The front shin of a life-size artificial beetle links knee and foot, and the leg stands on its lower end.

- Datum: knee axis = z, length = x. The ankle axis crosses x at 19 mm, turned 70° about x.
- Knee: the thigh's fork has a 1.1 mm slot, cheeks of 1.05 mm radius and a 0.47 mm pin. A 0.1 mm cord drives the shin at 0.8 mm radius with 0.54 mN m, through 105°.
- Ankle: the foot's hub is 0.9 mm thick, on a 0.47 mm pin with a 0.35 mm tip, and turns 70°.
- The ankle's actuator lies behind it: a block 6.2 mm from the axis, and two sliding yokes that together take 1.02 mm across and 0.8 mm along the ankle axis. It runs at 90 °C, needs open air and has three 0.1 mm wires.
- Landing load: 0.21 N at the ankle, in any direction.
- The foot must not carry the standing load.
- It should show the male's toothed front shin.
- Quantity: 50 a year.

Teeth, a twist of 70° between the axes and a channel inside rule out simple machining, so the shin is printed flat in a resin that bears 100 °C. The knee and ankle holes are drilled.

At the knee a 0.9 mm tongue, with 0.1 mm on each side, carries the cord's drum. The blade is cut back to 1.3 mm radius, 0.25 mm clear of the thigh's cheeks. That leaves a neck 1.3 × 0.9 mm, pierced by the cord's 0.4 mm eye. With 0.21 N along the knee axis and 18.4 mm away, it takes 3.9 N mm, part bending and part twist. Counted as bending alone, that is 3.9 / 0.16 mm³, about 24 MPa. This is the section to test.

The ankle's actuator lies in a channel of 1.26 × 1.0 mm. The channel is open along one side for cooling, through a mouth 0.75 mm wide. Such a mouth does not hold the 0.8 mm yokes: in the 1.0 mm channel a yoke can shift 0.1 mm, so that one end clears the mouth's edge by 0.075 mm, and its cord, which leans outward to the drum, can tip it out. So the channel is closed from 1.2 to 2.8 mm behind the ankle axis, where the yokes slide, with a floor 0.3 mm thick that stands up to 0.2 mm proud of the shin. The rest stays open to cool the coils.

A spur reaches 1.5 mm past the ankle and takes the standing load off the foot. Three hooked teeth on the outer edge, seven on the inner and a low keel give the male's look.

CAD program (CadQuery, mm):

```python
"""Left fore tibia."""

import math
import cadquery as cq

GLUE = 0.03
FINE_TONGUE, FINE_SLOT, FINE_WIDE = 0.9, 1.1, 2.3  # the forks of knees, ankles, antennae and neck
FINE_HOLE, FINE_SEAT, FINE_BEYOND = 0.5, 0.4, 0.3  # the seat is drilled so far beyond the tip
FLANGE, GROOVE, TENDON_EYE = 0.15, 0.35, 0.4  # a drum's groove passes under its neck or lug, through an eye
DRUM_R, DRUM_NECK, DRUM_EYE = 0.8, 1.3, 0.9
TERMINAL = 0.5
MUSCLE_ANCHOR, MUSCLE_ROOM = 6.2, (1.26, 1.0, 0.25)
SEAT_TAPER = 12
FINE_BORE = 0.45
KNEE_CRANK = 45
KNEE_NECK = [(0.55, 1.3), (1.25, 0.4), (2.4, 0.3), (2.4, 1.3)]
CHEEK_R = 1.05
TIBIA_FULLNESS = 2.5
ANKLE_R, ANKLE_SLOT, ANKLE_BOSS = 0.85, 1.2, 1.3
FLOOR_END, FLOOR_T = 2.8, 0.3  # the channel is closed under the foot muscle's yokes: so far behind the ankle's axis, and so thick
TIBIA, ROLL, ANKLE_TWIST = 19, -20, 70
TIBIA_ROWS = [
    (0.7, 0.4, 1.4, -0.15, 0.7), (2.1, 0.1, 1.8, -0.4, 0.8), (3.3, -0.55, 2.15, -0.6, 0.85), (6.4, -0.95, 2.85, -0.75, 0.95), (9.6, -0.9, 2.35, -0.75, 1.0), (12, -0.95, 2.2, -0.75, 1.1),
    (14.3, -0.98, 1.25, -0.75, 1.15), (16, -0.98, 0.98, -0.75, 1.15), (17.8, -1.2, 1.2, -0.8, 1.1), (19, -1.12, 1.12, -0.85, 0.9), (19.9, -1.1, 1.1, -0.85, 0.85)]
THORNS = [
    ((6.0, 1.9, 0.1), (8.1, 3.8, -0.2), 6.0), ((11.2, 1.5, 0.1), (12.2, 3.9, -0.3), 4.0), ((16.8, 0.6, 0.1), (18.4, 3.6, -0.4), 3.6),
    ((5.0, -0.45, 0.1), (5.8, -1.45, 0), 2.0), ((6.4, -0.55, 0.1), (7.1, -1.6, 0), 1.6), ((7.7, -0.55, 0.1), (8.7, -2.3, 0), 2.6), ((10.3, -0.5, 0.1), (11.4, -2.7, 0), 3.4),
    ((13.2, -0.55, 0.1), (14.2, -3.1, 0), 3.4), ((15, -0.6, 0.1), (15.5, -1.7, 0.2), 1.5), ((17.4, -0.65, 0.1), (18.1, -2.9, 0.2), 2.8)]
SPURS = [((18.2, -1.0, 0), (20.5, -2.4, 0.1), 1.3)]
THORN_FLANK = [(0, 1), (0.2, 0.76), (0.4, 0.42), (0.6, 0.24), (0.8, 0.12), (1, 0)]  # from root to tip, and of the root's breadth
TIBIA_KEEL = [(2.6, 1.0, 0.5, 0.22), (5.8, 0.9, 0.7, 0.38), (9, 0.6, 0.76, 0.38), (12, 0.55, 0.86, 0.38), (15, 0.05, 0.92, 0.34), (17.4, 0, 0.82, 0.2)]  # down the fore tibia's back: x, y, z, radius


def section(x, y0, y1, z0, z1, n, mid):
    """The outline across X at x: y0 to y1 wide at height mid, z0 to z1 high, of fullness n."""
    y, half, edges = (y0 + y1) / 2, (y1 - y0) / 2, []
    for high in (z1 - mid, z0 - mid):
        turns = [k * math.pi / 200 for k in range(201)]
        rise = [abs(math.sin(t)) ** (2 / n) if 0 < k < 200 else 0 for k, t in enumerate(turns)]
        fine = [cq.Vector(x, y + half * math.copysign(abs(math.cos(t)) ** (2 / n), math.cos(t)), mid + high * r) for t, r in zip(turns, rise)]
        run = [0]
        for a, b in zip(fine, fine[1:]):
            run.append(run[-1] + (b - a).Length)
        points = [fine[0]]
        for k in range(1, 8):
            s = run[-1] * k / 8
            i = max(j for j in range(200) if run[j] <= s)
            points.append(fine[i] + (fine[i + 1] - fine[i]) * ((s - run[i]) / (run[i + 1] - run[i])))
        points.append(fine[-1])
        ways = [cq.Vector(0, 0, way * high).normalized() * (run[-1] / 8) for way in (1, -1)]
        edges.append(cq.Edge.makeSpline(points, tangents=ways, parameters=list(range(9)), scale=False))
    return cq.Wire.assembleEdges(edges)


def dome(row, depth):
    """Rows that close the last row over that depth."""
    x, y0, y1, z0, z1, n, mid = row
    y = (y0 + y1) / 2
    return [(x - depth * (1 - math.sqrt(1 - f * f)), y + (y0 - y) * f, y + (y1 - y) * f, mid + (z0 - mid) * f, mid + (z1 - mid) * f, n, mid)
            for f in (1, 0.97, 0.9, 0.8, 0.65, 0.5, 0.35, 0.2)]


def even(rows, count):
    """Rows at even steps, on curves that pass through the given ones and never overshoot them."""
    steps = [math.hypot(b[0] - a[0], max(abs(v - u) for u, v in zip(a[1:5], b[1:5]))) for a, b in zip(rows, rows[1:])]
    rates = [[(v - u) / h for u, v in zip(a, b)] for a, b, h in zip(rows, rows[1:], steps)]
    slopes = [rates[0], *([2 * p * q / (p + q) if p * q > 0 else 0 for p, q in zip(a, b)] for a, b in zip(rates, rates[1:])), rates[-1]]
    out = []
    for i in range(count):
        s, k = i * sum(steps) / (count - 1), 0
        while k < len(steps) - 1 and s > steps[k]:
            s, k = s - steps[k], k + 1
        t, h = s / steps[k], steps[k]
        out.append([(1 + 2 * t) * (1 - t) ** 2 * a + t * (1 - t) ** 2 * h * p + t * t * (3 - 2 * t) * b + t * t * (t - 1) * h * q
                    for a, b, p, q in zip(rows[k], rows[k + 1], slopes[k], slopes[k + 1])])
    return out


def limb_body(rows, n, tail, count=26):
    """A smooth solid along X through rows (x, y0, y1, z0, z1), domed over its last tail mm."""
    rows = [(x, y0, y1, z0, z1, n, (z0 + z1) / 2) for x, y0, y1, z0, z1 in rows]
    rows = rows[:-1] + dome(rows[-1], tail)
    return cq.Solid.makeLoft([section(*r) for r in even(rows, count)])


def thorn(root, tip, breadth, thick):
    """A spine with hollow flanks from root to tip, flattened along Z."""
    root, tip = cq.Vector(root), cq.Vector(tip)
    way = (tip - root).normalized()
    side = way.cross(cq.Vector(0, 0, 1))
    return cq.Solid.makeLoft([
        cq.Wire.makeEllipse(max(breadth / 2 * f, 0.13), max(min(thick, 0.9 * breadth) / 2 * f, 0.12), root + (tip - root) * t, way, side)
        for t, f in ((0, 1), (0.5, 0.55), (1, 0))])


def hook(root, tip, breadth, thick):
    """A tooth that flows out of a blade's edge along Y, and curves toward the foot."""
    root, reach = cq.Vector(root), cq.Vector(tip) - cq.Vector(root)
    return cq.Solid.makeLoft([
        cq.Wire.makeEllipse(
            0.12 + (breadth / 2 - 0.12) * f, 0.11 + (min(thick, 0.6 * breadth) / 2 - 0.11) * (f + 1 - t) / 2,
            root + cq.Vector(reach.x * t * t, reach.y * t, reach.z * t), cq.Vector(0, 1, 0), cq.Vector(1, 0, 0))
        for t, f in THORN_FLANK])


def strand(rows):
    """A round rod through rows (x, y, z, radius)."""
    spots = [cq.Vector(*r[:3]) for r in rows]
    ways = [spots[min(k + 1, len(spots) - 1)] - spots[max(k - 1, 0)] for k in range(len(spots))]
    return cq.Solid.makeLoft([
        cq.Workplane(cq.Plane(p, w.cross(cq.Vector(0, 0, 1)), w)).circle(r[3]).val()
        for r, p, w in zip(rows, spots, ways)])


def rod(a, b, d):
    a, b = cq.Vector(a), cq.Vector(b)
    return cq.Solid.makeCylinder(d / 2, (b - a).Length, a, b - a)


def block(x0, x1, y0, y1, z0, z1):
    return cq.Workplane().box(x1 - x0, y1 - y0, z1 - z0, centered=False).translate((x0, y0, z0))


def pin_hole(length=3.0, d=FINE_HOLE):
    return rod((0, 0, -length / 2), (0, 0, length / 2), d)


def rounded(width, height, r):
    return cq.Sketch().rect(width, height).vertices().fillet(r)


def groove():
    """The tendon's way round a drum, and its eye toward +X."""
    reach = (DRUM_NECK + 1) / 2
    return (
        cq.Workplane()
        .circle(DRUM_R + FLANGE + GLUE)
        .circle(DRUM_R)
        .extrude(GROOVE / 2, both=True)
        .union(rod((DRUM_EYE, -reach, 0), (DRUM_EYE, reach, 0), TENDON_EYE))
    )


def tongue(length, thick):
    """A drum's blank, with the neck that carries it toward +X."""
    return (
        cq.Workplane()
        .box(length, DRUM_NECK, thick, centered=(False, True, True))
        .union(cq.Workplane().cylinder(thick, DRUM_R + FLANGE))
    )


def fork_room(half=2, ahead=2.5):
    """The fork's slot, and the room behind it. The muscle's block is glued at its end, through the bore for the wires."""
    start = GLUE - ANKLE_SLOT
    seat = (
        cq.Workplane(cq.Plane((-MUSCLE_ANCHOR, 0, 0), (0, 1, 0), (-1, 0, 0)))
        .placeSketch(rounded(*MUSCLE_ROOM))
        .extrude(TERMINAL + GLUE, taper=SEAT_TAPER)
    )
    return (
        cq.Workplane("YZ", origin=(start, 0, 0))
        .placeSketch(rounded(*MUSCLE_ROOM))
        .extrude(-MUSCLE_ANCHOR - start)
        .union(seat)
        .union(block(-ANKLE_SLOT, ahead, -half, half, -FINE_SLOT / 2, FINE_SLOT / 2))
    )


blade = cq.Location((0, 0, 0), (1, 0, 0), ROLL)
crank = cq.Location((0, 0, 0), (0, 0, 1), KNEE_CRANK)
ankle = cq.Location((TIBIA, 0, 0), (1, 0, 0), ANKLE_TWIST)  # the ankle, seen from the knee
end, half = -MUSCLE_ANCHOR - TERMINAL, MUSCLE_ROOM[1] / 2 - MUSCLE_ROOM[2] / 2

link = cq.Workplane(obj=limb_body(TIBIA_ROWS, TIBIA_FULLNESS, ANKLE_R, 34).moved(blade))
for root, tip, breadth in THORNS:
    link = link.union(hook(root, tip, breadth, 1.3).moved(blade))
for root, tip, breadth in SPURS:
    link = link.union(thorn(root, tip, breadth, 0.9).moved(blade))
link = link.union(strand(TIBIA_KEEL).moved(blade))

neck = cq.Workplane().polyline(KNEE_NECK).close().extrude(FINE_TONGUE / 2, both=True)
floor = (  # the floor that keeps the yokes in
    cq.Workplane("YZ", origin=(-FLOOR_END, 0, 0))
    .placeSketch(rounded(*(size + 2 * FLOOR_T for size in MUSCLE_ROOM[:2]), MUSCLE_ROOM[2] + FLOOR_T))
    .extrude(FLOOR_END - ANKLE_SLOT)
)
link = (
    link.cut(pin_hole(6, 2 * CHEEK_R + 0.5))
    .union(tongue(1.4, FINE_TONGUE).val().moved(crank))
    .union(neck)
    .union(pin_hole(FINE_WIDE, ANKLE_BOSS).moved(ankle))
    .union(floor.val().moved(ankle))
)

result = (
    link.cut(pin_hole())
    .cut(groove().val().moved(crank))
    .cut(fork_room().val().moved(ankle))
    .cut(block(-MUSCLE_ANCHOR, -FLOOR_END, -2, 0, -half, half).val().moved(ankle))  # open to the air behind the floor
    # the pin goes in from below, and its tip is glued in the other cheek
    .cut(rod((0, 0, 0), (0, 0, -2.5), FINE_HOLE).moved(ankle))
    .cut(rod((0, 0, 0), (0, 0, FINE_WIDE / 2 + FINE_BEYOND), FINE_SEAT).moved(ankle))
    .cut(rod((end + TERMINAL / 2, 0, 0), (end - 1.2, -1.2, 0), FINE_BORE).moved(ankle))  # the foot muscle's wires
)
```
